This wall closes the front of a hard drive tray to radio noise, lets cooling air through and carries the pivot of the tray's handle. Measured from its rear face at the drive's middle and base level, two side rails lie against that face and take 2 mm rivets at x = -48.5, z = 7.5; x = -47.5, z = 18.7; and x = 48, z = 5 and 14.5. The handle turns on a vertical 3 mm pin at x = -47.5, 24 mm in front; its hub fills z = 7.1 to 20.75, and the pin's clip, 6 mm wide and 0.6 mm thick, must fit under a roof at z = 23.8. The front cover needs 5 mm wide holes at x = -20.1, z = 10.1 and 20.85, and at x = 20.2, z = 4.75 and 15.5. The pin brings 65 N rearward or 240 N sideways, air holes may be 6.5 mm across, at least 35% of the 110 x 25.3 mm face must be open, and 200,000 are needed a year.

The pin's load should go straight into metal, so the wall and both pivot ears are one stamping in 1 mm stainless 304. The ears lie flat, in line with the pin's forces, which load them in their own plane. The handle loads the pin at about z = 15, so of 240 N sideways the upper ear takes about 155 N. Where it is still 6.4 mm wide, 12 mm behind the pin, that bends it with 155 x 12 / 6.8 mm³ = 270 MPa, about 30% above the yield of soft 304, some 210 MPa. An ear of soft strip would stay bent, so the strip is temper-rolled to a proof stress of at least 350 MPa, about 30% above the ear's 270. It still takes bends of 1 mm inner radius, but springs back more than soft strip, so the die overbends it. The ear must still be tested at this load.

A progressive die suits 200,000 a year. Both ears are bent in one stroke, which keeps their 3.2 mm holes in line. The upper ear first steps down by 1.3 mm, to z = 22, so that the clip and the pin's end fit under the roof. Reliefs beside the ears keep the bends from tearing the wall.

Hexagons leave even webs: 54 of them, 5 mm across flats at 6.2 mm pitch, open 1,169 mm², or 42% of the face. The pattern is placed so that four of them fall where the cover needs its holes.

The model, in FreeCAD:

```python
"""Front wall."""

from math import atan2, cos, radians, sin, tan
import FreeCAD as App
import Part
from FreeCAD import Vector

WALL_T, WALL_R = 1, 1  # 304 strip, temper-rolled to a proof stress of at least 350 MPa, for the upper ear's sake
RIVET_HOLE = 2.1
LEFT_RIVETS, RIGHT_RIVETS = [(-48.5, 7.5), (-47.5, 18.7)], [(48, 5), (48, 14.5)]
X0 = -53
Z1 = 25.4
SPLIT = -13  # the ears start to widen 1 mm behind this
VENT_D, VENT_PITCH, VENT_X, VENT_Z, VENT_COLUMNS = 5, 6.2, -35.6, 12.8, 13
VENTS = {(column, row): (VENT_X + (column + row % 2 / 2) * VENT_PITCH, VENT_Z + (row - 1.5) * VENT_PITCH * cos(radians(30)))
         for row, first in enumerate((0, -1, -1, 0)) for column in range(first, VENT_COLUMNS)}
VENT_R = VENT_D / 2 / cos(radians(30))
VENT = [(VENT_R * cos(radians(a)), VENT_R * sin(radians(a)), 0.5) for a in range(30, 360, 60)]
PIVOT = (-47.5, -24)
WALL_X, WALL_Z = (X0, 52), (0.4, 25.2)
EAR_Z, EAR_R, EAR_X, EAR_HOLE, RELIEF = (2.3, 23.3), 3.2, -41, 3.2, 1.5
EAR_DROP, EAR_JOG = 1.3, (-3.8, -7)  # the upper ear steps down, to leave room for the pivot pin's clip under the roof
EAR_TOP = EAR_Z[1] - EAR_DROP
EAR_ROOT = (EAR_Z[0] + WALL_T + WALL_R, EAR_Z[1] - WALL_T - WALL_R)
EAR = [*[(PIVOT[0] + side * EAR_R, PIVOT[1] - EAR_R, EAR_R - 0.1) for side in (-1, 1)], (PIVOT[0] + EAR_R, SPLIT + 1, 2), (EAR_X, -8.5, 2)]
JOG_SHIFT = WALL_T / 2 * tan(atan2(EAR_DROP, EAR_JOG[0] - EAR_JOG[1]) / 2)  # keeps the sloping step as thick as the rest
BEND_R = WALL_R + WALL_T  # outside of a bend
EAR_OUTSIDE = [(EAR[0][1], EAR_Z[0]), (0, EAR_Z[0], BEND_R), (0, EAR_Z[1], BEND_R),
               (EAR_JOG[0] - JOG_SHIFT, EAR_Z[1], BEND_R), (EAR_JOG[1] - JOG_SHIFT, EAR_TOP, WALL_R), (EAR[0][1], EAR_TOP)]
EAR_INSIDE = [(EAR[0][1], EAR_TOP - WALL_T), (EAR_JOG[1] + JOG_SHIFT, EAR_TOP - WALL_T, BEND_R),
              (EAR_JOG[0] + JOG_SHIFT, EAR_Z[1] - WALL_T, WALL_R), (-WALL_T, EAR_Z[1] - WALL_T, WALL_R),
              (-WALL_T, EAR_Z[0] + WALL_T, WALL_R), (EAR[0][1], EAR_Z[0] + WALL_T)]
WALL_EDGE = [[(EAR_X + RELIEF, root, 0.5), (EAR_X + RELIEF, z, 0.5), (WALL_X[1], z, 1)] for root, z in zip(EAR_ROOT, WALL_Z)]


def rounded(points):
    """A polygon; a point's third number rounds that corner."""
    vertices = [Vector(p[0], p[1], 0) for p in points]
    corners = []
    for i, (_, _, *radius) in enumerate(points):
        vertex = vertices[i]
        if not radius:
            corners.append([vertex])
            continue
        r = radius[0]
        back = (vertices[i - 1] - vertex).normalize()
        ahead = (vertices[(i + 1) % len(vertices)] - vertex).normalize()
        half = back.getAngle(ahead) / 2
        middle = (back + ahead).normalize() * (r / sin(half) - r)
        corners.append([vertex + back * (r / tan(half)), vertex + middle, vertex + ahead * (r / tan(half))])
    edges = []
    for i, corner in enumerate(corners):
        edges.append(Part.LineSegment(corners[i - 1][-1], corner[0]).toShape())
        if len(corner) == 3:
            edges.append(Part.Arc(*corner).toShape())
    return Part.Face(Part.Wire(edges))


def wall_holes():
    """The vents and rivet holes, as solids to cut away."""
    vent = rounded(VENT).extrude(Vector(0, 0, WALL_T)).rotated(Vector(0, 0, 0), Vector(1, 0, 0), 90)
    vents = [vent.translated(Vector(x, 0, z)) for x, z in VENTS.values()]
    rivets = [Part.makeCylinder(RIVET_HOLE / 2, WALL_T, Vector(x, 0, z), Vector(0, -1, 0))
              for x, z in [*LEFT_RIVETS, *RIGHT_RIVETS]]
    return Part.makeCompound(vents + rivets)


px, py = PIVOT
ear_plan = rounded([(px - EAR_R, 0), *EAR, (EAR_X, 0)]).extrude(Vector(0, 0, Z1))
ears = (
    rounded([*EAR_OUTSIDE, *EAR_INSIDE])
    .extrude(Vector(0, 0, EAR_X - px + EAR_R))
    .rotated(Vector(0, 0, 0), Vector(1, 1, 1), 120)  # x, y, z become y, z, x
    .translated(Vector(px - EAR_R, 0, 0))
    .common(ear_plan)
    .cut(Part.makeCylinder(EAR_HOLE / 2, Z1, Vector(px, py, 0)))
)
wall = (
    rounded([*WALL_EDGE[0], *WALL_EDGE[1][::-1], (X0, EAR_ROOT[1], 0.5), (X0, EAR_ROOT[0], 0.5)])
    .extrude(Vector(0, 0, WALL_T))
    .rotated(Vector(0, 0, 0), Vector(1, 0, 0), 90)
)

result = ears.fuse(wall).removeSplitter().cut(wall_holes()).removeSplitter()
Part.show(result)
```
